We need the piece that closes the underside of a small camera drone, houses its video electronics and holds the tail off the ground. Datum: ground z 0, centreline x 0, y aft, in mm.

- Body underside: flat at z 9, at least 30.6 wide, from y −36 to 60. It has openings at y −24, 1.5, 19 and 40 that must be covered. Four posts with 1.1 pilot holes end at z 5.7, at (±11, −24) and (±11, 31).
- The battery's finger pad needs everything aft of y 49 free.
- Video module: board 20 x 32 x 0.8, parts 1.8 high on top, centred at y 10; it gives off about 1 W.
- Camera: body 6 x 6 x 2.8, lens 5.2 across and 2 long, looking straight down at y −19.
- The tail rests on the ground near y 42; the front has its own legs.

The drone weighs about 104 g and lands on grass and hard floors. Make 300,000 a year.

A shallow tray does all of this: 5.7 mm deep with 1 mm walls, 1.3 mm at the sloping front, moulded in ABS and ending at y 47, clear of the finger pad.

The video board lies on four corner seats, 1.2 mm above the floor, so air can pass under it. Seven slots, 1.3 mm wide and 18 mm long, open the floor below it to let out the 1 W. Its tallest part ends at z 8.1, which leaves 0.9 mm to the body. The camera drops into a 6.2 mm square nest over a 5.4 mm hole, with its lens 0.1 mm inside the outer face. Board and camera are both glued in: the seats don't stop the board lengthwise, and nothing presses either part down.

Two fins reach from the floor to the ground at x ±11. They taper from 1.8 to 1.2 mm thick, so they draw from the mould with the outside. The four screw heads sit in wells 1.4 mm deep and so stay off the ground and below the surface.

CAD program (CadQuery, mm):

```python
"""Belly cover."""

import math
import cadquery as cq

WALL = 1.0
DRAFT = 1.0
PLAY = 0.1  # round the camera and the video board
SMALL_HEAD, SMALL_CLEAR = 2.7, 1.6
REAR_Z = 6.8
ROOT_Z0 = 3.5
ROOT_PLAY = 0.2
FLOOR_T = 1.1
BOX_Z = REAR_Z + ROOT_Z0 - ROOT_PLAY - FLOOR_T
BELLY_Z, BELLY_HALF, BELLY_FRONT, BELLY_REAR = 3.3, 15.2, -35.5, 47
BELLY_SCREWS, BELLY_SEAT = [(s * 11, y) for s in (-1, 1) for y in (-24, 31)], 4.7
BELLY_VENTS, BELLY_VENT_PITCH, BELLY_VENT_Y, BELLY_VENT_L = 7, 2.8, 13, 20
FIN_X, FIN_Y, FIN_L = 11, 41, 9
LENS_D = 5.4
SENSOR_W = 6
SENSOR_T = 2.8
SENSOR_L = 4.8
DOWN_CAMERA_Y, VIDEO_Y, VIDEO_SIZE, VIDEO_Z = -19, 10, (20, 32, 0.8), 5.5


def outline(x0, x1, y0, y1, r, z, inset=0):
    """A rounded rectangle at height z, moved in by inset."""
    return (
        cq.Sketch()
        .rect(x1 - x0 - 2 * inset, y1 - y0 - 2 * inset)
        .vertices()
        .fillet(r - inset)
        .moved(cq.Location(cq.Vector((x0 + x1) / 2, (y0 + y1) / 2, z)))
    )


def belly_form(wall):
    foot = outline(-BELLY_HALF + 1, BELLY_HALF - 1, BELLY_FRONT + 5, BELLY_REAR - 1.5, 2.5, BELLY_Z + wall, 0.85 * wall)
    rim = outline(-BELLY_HALF, BELLY_HALF, BELLY_FRONT, BELLY_REAR, 2.5, BOX_Z + wall, 0.85 * wall)
    return cq.Workplane("XY").placeSketch(foot, rim).loft(ruled=True)


def level(z, y=0):
    return cq.Workplane("XY", origin=(0, y, z))


floor, half = BELLY_Z + WALL, SENSOR_W / 2 + PLAY
cover = belly_form(0).cut(belly_form(WALL))

for x in (-FIN_X, FIN_X):
    tip = outline(x - 0.6, x + 0.6, FIN_Y - 1, FIN_Y + FIN_L / 2 - 1.3, 0.5, 0)
    root = outline(x - 0.9, x + 0.9, FIN_Y - FIN_L / 2, FIN_Y + FIN_L / 2 - 1, 0.6, BELLY_Z + 0.1)
    cover = cover.union(cq.Workplane("XY").placeSketch(tip, root).loft(ruled=True))

boss_h = BELLY_SEAT + WALL - (floor - 0.3)
boss_r = (SMALL_HEAD + 2.2) / 2
for x, y in BELLY_SCREWS:
    boss = cq.Solid.makeCone(
        boss_r, boss_r - boss_h * math.tan(math.radians(DRAFT / 2)), boss_h, cq.Vector(x, y, floor - 0.3)
    )
    cover = cover.union(cq.Workplane(obj=boss))
cover = cover.cut(level(BELLY_Z).pushPoints(BELLY_SCREWS).circle((SMALL_HEAD + 0.3) / 2).extrude(BELLY_SEAT - BELLY_Z))
cover = cover.cut(level(BELLY_SEAT).pushPoints(BELLY_SCREWS).circle(SMALL_CLEAR / 2).extrude(WALL))

# nest of the downward camera, and corner seats of the video module
nest = level(floor - 0.3, DOWN_CAMERA_Y).rect(2 * half + 2, 2 * half + 2).extrude(2.7).edges("|Z").fillet(0.8)
sensor_z = BELLY_Z + SENSOR_L - SENSOR_T + PLAY
cover = (
    cover.union(nest)
    .cut(level(sensor_z, DOWN_CAMERA_Y).rect(2 * half, 2 * half).extrude(floor + 2.4 - sensor_z))
    .cut(level(BELLY_Z, DOWN_CAMERA_Y).circle(LENS_D / 2).extrude(floor + 2 - BELLY_Z))
)
w, length = VIDEO_SIZE[0] / 2, VIDEO_SIZE[1] / 2
seats = (
    level(floor - 0.3, VIDEO_Y)
    .rarray(2 * w + 0.1, 2 * (length - 3), 2, 2)
    .rect(2.1, 3)
    .extrude(VIDEO_Z + 1.2 - (floor - 0.3))
)
cover = cover.union(seats).cut(level(VIDEO_Z, VIDEO_Y).rect(2 * (w + PLAY), 2 * length).extrude(2))

vents = (
    level(BELLY_Z, BELLY_VENT_Y - 3)
    .rarray(BELLY_VENT_PITCH, 1, BELLY_VENTS, 1)
    .slot2D(BELLY_VENT_L - 2, 1.3, 90)
    .extrude(WALL)
)
cover = cover.cut(vents)

result = cover
```
